- The head of a square column that carries one end of a positioning stage. Ten a year, two to a machine.
- Datum: the column's axis, with x along the stage.
- Below: a 100 mm square column with M8 threads, 22 mm deep, at x ±39, y ±39, and 6 mm dowels standing 11 mm out at x 0, y ±44.
- Above: the stage's base, 100 mm wide in y, with M6 threads 12 mm deep at x ±62, y ±38, and slip-fit holes for 6 mm dowels at x ±62, y 0.
- The base is closed from above, so its screws must be driven from below, beside the column.
- The drive can jolt the stage along x with 500 N. Stage and column must come apart and go back to the same place.

One set of screws has to go down into the column and the other up into the stage. So the plate is longer than the column: 144 x 100 mm. The M6 screws at x ±62 then stand 12 mm outside the column's faces, where a key reaches them from below.

The four M8 heads must vanish under the stage. At 15 mm thick, the plate takes them in 8.5 mm counterbores and keeps 6.5 mm beneath.

Four M6 screws at about 9 kN each hold by friction with some 5 kN, ten times the 500 N jolt. The dowels are therefore only for location. The column's pair slides into reamed holes; the stage's pair is pressed into this plate.

Both faces are milled in 6061-T6, since an uneven thickness would tilt the stage.

The part in CadQuery (millimetres):

```python
"""Column plate."""

import cadquery as cq


def pair(v):
    return (-v, v)


def grid(xs, ys):
    return [(x, y) for x in xs for y in ys]


CLEARANCE = {2.5: 2.9, 3: 3.4, 4: 4.5, 5: 5.5, 6: 6.6, 8: 9}  # ISO 273 medium
COUNTERBORE = {3: (6.2, 3.4), 4: (7.8, 4.4), 5: (9.5, 5.5), 6: (11, 6.5), 8: (14.5, 8.5)}  # diameter, depth
DOWEL_PRESS, DOWEL_SLIP = -0.02, 0.02  # reamed holes, from the pin's size
LEAD_IN = 0.5
COLUMN_PORTS = grid(pair(39), pair(39))
COLUMN_PLATE = (144, 100)
COLUMN_PLATE_T = 15
COLUMN_SPOTS = grid(pair(62), pair(38))
COLUMN_DOWELS, BEAM_DOWELS = grid((0,), pair(44)), grid(pair(62), (0,))


def bore(body, spots, d):
    """A fitting hole with a lead-in."""
    return body.faces(">Z").workplane().pushPoints(spots).cskHole(d, d + 2 * LEAD_IN, 90)


plate = (
    cq.Workplane("XY")
    .box(*COLUMN_PLATE, COLUMN_PLATE_T, centered=(True, True, False))
    .edges("|Z")
    .fillet(3)
    .faces(">Z")
    .workplane()
    .pushPoints(COLUMN_PORTS)
    .cboreHole(CLEARANCE[8], *COUNTERBORE[8])
    .faces(">Z")
    .workplane()
    .pushPoints(COLUMN_SPOTS)
    .hole(CLEARANCE[6])
)
plate = bore(plate, COLUMN_DOWELS, 6 + DOWEL_SLIP)
plate = bore(plate, BEAM_DOWELS, 6 + DOWEL_PRESS)

result = plate
```
